A drone's battery slides in from the tail and must be easy to start and tight at the end of its travel. We need the case round its cells.

x runs aft, y across, z up from the aircraft's underside.
- Bay: floor z = 37, with two glides 1.1 mm high on it at x = −41, y = ±16, to carry the front; board above at z = 84. The side guides run from x = −44 to 44; their inner faces stand at y = ±31.95 at x = 44 and close in by 0.5° a side going forward.
- Front stop, the socket's face, at x = −46.3. Nine blades, 1 mm thick, reach in to x = −41 at y = −16 to 16, z = 70 to 75.
- Cells: 125 × 58.4 × 36 mm, from x = −40, centred at z = 59; they go in from the rear. Leave them 8 % of their height to swell.
- A cap closes the rear at x = 87.

The cells weigh 590 g, and the pack may be dropped by hand. The case must not feed a fire. 3,000 a year.

The case has to resist flame and knocks, so it is polycarbonate of grade V0. It is one injection-moulded cup, open only at the rear where the cells and cap go in.

Its taper serves twice. A draft of 0.5° lets the long core, over 130 mm, out of the mould, and it matches the bay's guides, so the battery enters loosely and is guided closely at the end. The outside shrinks from 64 × 44 mm at the rear to about 61.7 × 41.7 mm at the front.

With 1.3 mm walls the cells keep about 0.4 mm a side at their front end. Above and below them there are 3.2 mm in all, 9 % of their height, and more toward the rear.

A window of 38 × 7 mm in the closed end lets the nine blades in. The four long edges are rounded outside by 3.5 mm at the rear and 2.3 mm at the front. Polycarbonate cracks from sharp notches when the pack is dropped, so the edges round the closed end have a radius of 1 mm inside and 2 mm outside, and the window's corners 1 mm. The wall is then about 1.4 mm thick round the end's edges. Drops are to be tested.

The model, in CadQuery:

```python
"""Battery case."""

import math
import cadquery as cq

SKIN_T = 1.3
SOCKET_BLADES = range(-16, 17, 4)
BATTERY_X, BATTERY_Y, BATTERY_Z = (-46, 84), 32, (37, 81)
MIDDLE_Z = sum(BATTERY_Z) / 2


def tan(degrees):
    return math.tan(math.radians(degrees))


def section(inset):
    """The battery's rounded outline, its sides moved inward."""
    return (
        cq.Sketch()
        .rect(2 * (BATTERY_Y - inset), BATTERY_Z[1] - BATTERY_Z[0] - 2 * inset)
        .vertices()
        .fillet(3.5 - inset)
    )


def battery_body(inset=0):
    """A prism that narrows by the draft angle from the rear to the front."""
    front, rear = BATTERY_X[0] + inset, BATTERY_X[1] + 3 + bool(inset)
    length = rear - front
    return (
        cq.Workplane("YZ", origin=(front, 0, MIDDLE_Z))
        .placeSketch(
            section(inset + length * tan(0.5)),
            section(inset).moved(cq.Location(cq.Vector(0, 0, length))),
        )
        .loft(ruled=True)
    )


case = battery_body().faces("<X").edges().fillet(2)  # polycarbonate cracks from sharp notches
room = battery_body(SKIN_T).faces("<X").edges().fillet(1)
window = (
    cq.Workplane("YZ", origin=(BATTERY_X[0], 0, (69 + 76) / 2))
    .rect(2 * (SOCKET_BLADES[-1] + 3), 76 - 69)
    .extrude(2)
    .edges("|X")
    .fillet(1)
)

result = case.cut(room).cut(window)  # contacts
```
